An air valve's poppet stops metal to metal, so it needs something soft to make it tight. It opens and closes under full line pressure, 7 bar, and whatever seals it must not be blown out.

Depths are from the poppet's face. The poppet has a rebate with a 24 mm core, from 3.36 to 5.5 mm deep, behind a 26.7 mm collar. When shut, the housing's metal seat surrounds it, opening at 30° to the axis from 26 mm diameter at 2.5 mm to 29 mm at 5.1 mm. When open, the seal stands in a 32 mm chamber, and at least 177 mm² must stay free round it.

The closing spring gives only 43 N before any air arrives. Filtered air with traces of oil, 0 to 50 °C. Yearly need: 600.

Oil traces point to nitrile, and a weak spring to a soft grade, 60 Shore A. It is compression moulded straight onto the poppet and vulcanised there, because a bonded lip can't be washed out of its rebate as a loose ring can.

Flow limits the diameter: 177 mm² free in a 32 mm chamber allows 28.26 mm, so the lip is 28.2. Its front edge meets the seat where that is 27.6 mm across, which squeezes it 0.3 mm. I estimate 25 N for this, within the spring's 43 N; to be tested. Air behind the lip then presses it on harder.

The front face slopes from the collar out to the lip, so the edge seals first. The rim is 0.7 mm wide. From there the back tapers to 26.4 mm. The mould parts at the rim's rear edge, which keeps flash off the sealing face.

The model, in build123d:

```python
"""Seat seal. Lip that is bonded into the poppet's rebate; the air behind it presses it onto the seat. Origin: the poppet's face"""

import math
from build123d import *

MOUTH_D, POPPET_PLAY = 26, 0.08
MOUTH_L = 2.5
VALVE_SEAT_ANGLE = 30
COLLAR_D, COLLAR_LAND = 26.7, 0.25  # the cone that stops the poppet flush, and leaves its seal no gap to creep into
POPPET_T = 5.5
SEAL_BORE, SEAL_D, SEAL_BACK_D = 24, 28.2, 26.4  # nitrile lip, 60 Shore A, vulcanised onto the poppet behind that cone
SEAL_SQUEEZE, SEAL_BAND = 0.3, 0.7  # how far the seat presses the lip in, which takes 25 N; the width of its rim


def tan(degrees):
    return math.tan(math.radians(degrees))


POPPET_D = MOUTH_D - POPPET_PLAY
POPPET_CONE_AT, COLLAR_AT, LIP_AT = (MOUTH_L + (d - MOUTH_D) / 2 / tan(VALVE_SEAT_ANGLE) for d in (POPPET_D, COLLAR_D, SEAL_D - 2 * SEAL_SQUEEZE))
SEAL_AT = COLLAR_AT + COLLAR_LAND

with BuildPart() as seal:
    with BuildSketch(Plane.XZ):
        Polygon((SEAL_BORE / 2, -SEAL_AT), (SEAL_BORE / 2, -POPPET_T), (SEAL_BACK_D / 2, -POPPET_T), (SEAL_D / 2, -LIP_AT - SEAL_BAND), (SEAL_D / 2, -LIP_AT),
                (COLLAR_D / 2, -SEAL_AT), align=None)
    revolve(axis=Axis.Z)

result = seal.part
```
